A wire feeder rides on a welding robot's elbow. The tray joins it to a channel-shaped foot, so that feeder and tray lift off together. Datum: the middle of the feeder's screws, at the tray's top face; x along the forearm, z up.
- Feeder: live with the welding wire, on an insulating sheet from x = −47 to 48 and y = ±38. Its screws stand at (±36, ±28), each in an insulating bush with a 9 mm spigot and a 16 mm flange from below.
- Foot: 88 mm across its outer faces before it is painted, upper edges at z = −6.5. It has M6 threads on both sides at x = −20 and 32, z = −15.
- Load: 100 N downward.
- Spatter and dust; 400 a year.

The tray has to straddle the foot, so it is an inverted channel: 3 mm S235, laser-cut, folded twice, drilled in a jig and powder-coated.

Inside it is 89 mm wide, which leaves 0.5 mm on each side of the bare foot. The coats on tray and foot are about 0.08 mm thick each and take up 0.16 mm a side, and folding can put each part's width out by some 0.3 mm. With a closer 0.1 mm a side, the tray wouldn't go over the painted foot. With 0.5 mm, 0.34 mm a side is left after coating, just more than the 0.3 mm a side that both folding errors take together, and the side screws then draw the faces together. The bends have a 3 mm inside radius that ends at z = −6, just above the foot's edges, so the sides lie flat on the foot. They hang to z = −25 and leave 6.5 mm under the 7 mm screw holes.

The deck is 106 mm long and carries the whole insulating sheet. Its four holes are 9.3 mm, so the bushes keep the live screws off the steel. With 100 N in the middle of the 89 mm span, the deck sees about 14 MPa.

The part in CadQuery (millimetres):

```python
"""Feeder tray. The brief's datum lies at (-124, 0, 106) here; the axes point the same way."""

import cadquery as cq

FEEDER_T = 3
FEEDER_HALF = 44
FEEDER_Z = 106
TRAY_HALF = FEEDER_HALF + FEEDER_T + 0.5  # room a side for both coats and the folding errors
FEEDER_TRAY_X = (-172, -66)
FEEDER_SIDE_SCREWS = [(-144, 91), (-92, 91)]
FEEDER_SCREWS = [(x, y) for x in (-160, -88) for y in (-28, 28)]
FEEDER_BUSH = (16, 4, 9, 6.2)
FEEDER_BUSH_HOLE = FEEDER_BUSH[2] + 0.3

t, (x0, x1) = FEEDER_T, FEEDER_TRAY_X
height = 19 + 2 * t  # straight flange and outer bend radius
base = cq.Workplane("XY", origin=(x0, 0, FEEDER_Z - height))

inside = (
    base.box(x1 - x0, 2 * (TRAY_HALF - t), height - t, centered=(False, True, False))
    .edges("|X and >Z")
    .fillet(t)
)

tray = (
    base.box(x1 - x0, 2 * TRAY_HALF, height, centered=(False, True, False))
    .edges("|X and >Z")
    .fillet(2 * t)
    .cut(inside)
    # lower corners of the flanges
    .edges("|Y and <Z")
    .fillet(8)
    # bush holes in the deck
    .faces(">Z")
    .workplane(origin=(0, 0, FEEDER_Z))
    .pushPoints(FEEDER_SCREWS)
    .hole(FEEDER_BUSH_HOLE)
)

# side screw holes, through both flanges
side_holes = (
    cq.Workplane("XZ")
    .pushPoints(FEEDER_SIDE_SCREWS)
    .circle(7 / 2)
    .extrude(TRAY_HALF + 1, both=True)
)

result = tray.cut(side_holes)
```
